This pad is the shoe of a suction pool cleaner: it stands on the floor, lets dirty water in and carries a loose, soft disc. Heights are from the floor; x points forward from the disc's axis.

- The body's flange lies from 28 to 31.5 mm. Its corners (x, y), mirrored in y, are (69, 23), (55, 35), (51, 44), (24, 61), (-25, 61) and (-61, 25). A round barrel rises from it, between x = -48 and 55 and 39 mm to each side.
- The barrel is open below, from x = -45 to 45 and 34 mm to each side. A clamp 66 mm across and then a diaphragm 40 mm across come out through the pad while it stays on. The diaphragm follows the barrel's axis, which passes x = 3 at a height of 31 mm and slopes down to the rear at 48° to the floor.
- The disc has a bore of 98.6 mm and lies from 9.25 to 12.5 mm, out to a radius of 68 mm. From a radius of 55 mm outward, a ramp under it reaches down to 7 mm. It turns freely and must not come off.
- Grit of 6 mm passes in from all sides, through at least 800 mm².
- Leaves over the inlet must not let suction lock the pad down.
- Suction presses it down with about 50 N. No scratching of vinyl; no tools to fit it.
- Yearly need: 50,000.

The pad must be kind to a liner and go on without tools, so it is TPU and stretches over the flange. A channel takes the flange, and a lip 2.5 mm thick covers it by 8 mm in front and 12 mm at the sides.

The disc runs on a neck 97.6 mm across. Below it the sole widens to 108 mm, so the disc has to stretch by a tenth to come off. Two posts end 0.25 mm above the disc and hold it down.

Six slots 16 mm wide and a rear one of 42 mm, all 7 mm high, give 138 × 7 = 966 mm². The rear one is wide for the diaphragm, which on its slanting way out reaches x = -52 at the floor, past the edge of the 92 mm mouth. Two windows in the front of the neck, above the disc, total 160 mm² and admit water when leaves cover the slots. The pad is injection moulded. Two slides form the waist and its windows, and the soft lip is stripped off the ring that forms the channel.

The part in FreeCAD (millimetres):

```python
"""Foot pad."""

import math
import FreeCAD as App
import Part
from FreeCAD import Vector

light_draft = 0.6
wall = 2.5
play = 0.25  # between the posts and the disc
disc_hub_top = 12.5
foot_corners = [(72, 24), (57, 37), (53, 46), (25, 64), (-26, 64), (-64, 26)]  # one side
lip_corners = [(61, 22), (21, 49), (-21, 49), (-50, 21)]
foot_top, flange_under, flange_top, foot_rim, foot_round = 34, 28, 31.5, 2.8, 2.5
post_x, post_y, post_w, post_t = 11.5, 60, 16, 5
foot_bore_r, foot_neck_r, sole_r, sole_h = 46, 48.8, 54, 9
slot_angles, slot_w, rear_slot_w, slot_h = (22.5, 67.5, 112.5), 16, 42, 7
relief_window_y, relief_window_z = (3, 17), (17, 23)  # two in the front of the neck, above the disc


def lean_in(depth, angle):
    return depth * math.tan(math.radians(angle))


def outline(points):
    """A polygon face through 3D points."""
    return Part.Face(Part.makePolygon(points + points[:1]))


def both_sides(corners, z):
    return [Vector(x, y, z) for x, y in corners] + [Vector(x, -y, z) for x, y in reversed(corners)]


def rounded_rectangle(centre, width, height, radius):
    """A wire across the x axis, its width along y."""
    arcs = []
    for i, (side_y, side_z) in enumerate([(1, 1), (-1, 1), (-1, -1), (1, -1)]):
        corner = centre + Vector(0, side_y * (width / 2 - radius), side_z * (height / 2 - radius))
        angles = [math.radians(90 * i + a) for a in (0, 45, 90)]
        arcs.append(Part.Arc(*[corner + Vector(0, radius * math.cos(a), radius * math.sin(a)) for a in angles]))
    edges = []
    for arc, following in zip(arcs, arcs[1:] + arcs[:1]):
        edges += [arc.toShape(), Part.LineSegment(arc.EndPoint, following.StartPoint).toShape()]
    return Part.Wire(edges)


def relief_windows():
    """They keep the foot from being sucked fast when leaves cover its slots."""
    (y0, y1), (z0, z1) = relief_window_y, relief_window_z
    length = foot_neck_r - 19
    growth = lean_in(length, light_draft)
    windows = []
    for side in (1, -1):
        centre = Vector(20, side * (y0 + y1) / 2, (z0 + z1) / 2)
        inner = rounded_rectangle(centre, y1 - y0, z1 - z0, 2)
        outer = rounded_rectangle(centre + Vector(length, 0, 0), y1 - y0 + 2 * growth, z1 - z0 + 2 * growth, 2 + growth)
        windows.append(Part.makeLoft([inner, outer], True, True))
    return windows


def sole_slot(width, angle):
    """A channel through the sole, of that mean width."""
    splay = lean_in(slot_h / 2, 10)
    points = [(-width / 2 - splay, 0), (width / 2 + splay, 0), (width / 2 - splay, slot_h), (splay - width / 2, slot_h)]
    slot = outline([Vector(0, y, z) for y, z in points]).extrude(Vector(2 * sole_r, 0, 0))
    return slot.rotated(Vector(0, 0, 0), Vector(0, 0, 1), angle)


shelf, post_foot = flange_under - wall, disc_hub_top + play
foot = outline(both_sides(foot_corners, shelf)).extrude(Vector(0, 0, foot_top - shelf))
# all edges around the top and the bottom
foot = foot.makeFillet(foot_round, [e for e in foot.Edges if e.BoundBox.ZLength < 1])

# channel for the body's flange, and the lip over it
channel = outline(both_sides(foot_corners, flange_under)).makeOffset2D(-foot_rim, join=2)
foot = foot.cut(channel.extrude(Vector(0, 0, flange_top - flange_under)))
foot = foot.cut(outline(both_sides(lip_corners, flange_top)).extrude(Vector(0, 0, foot_top)))

# the disc turns on the neck, between the sole and the posts
neck_points = [(0, 0), (sole_r - 3, 0), (sole_r, slot_h - 0.5), (sole_r, sole_h), (foot_neck_r, sole_h), (foot_neck_r, shelf), (0, shelf)]
neck = outline([Vector(x, 0, z) for x, z in neck_points]).revolve(Vector(0, 0, 0), Vector(0, 0, 1), 360)
posts = [
    Part.makeBox(post_w, post_t, shelf - post_foot, Vector(post_x - post_w / 2, y, post_foot))
    for y in (post_y - post_t, -post_y)
]
foot = foot.multiFuse([neck] + posts).removeSplitter()

# mouth, the slots that let water and dirt in, and the windows
foot = foot.cut(Part.makeCylinder(foot_bore_r, flange_top))
for angle in slot_angles:
    for side in (1, -1):
        foot = foot.cut(sole_slot(slot_w, side * angle))
foot = foot.cut(sole_slot(rear_slot_w, 180))
for window in relief_windows():
    foot = foot.cut(window)

result = foot.removeSplitter()
Part.show(result)
```
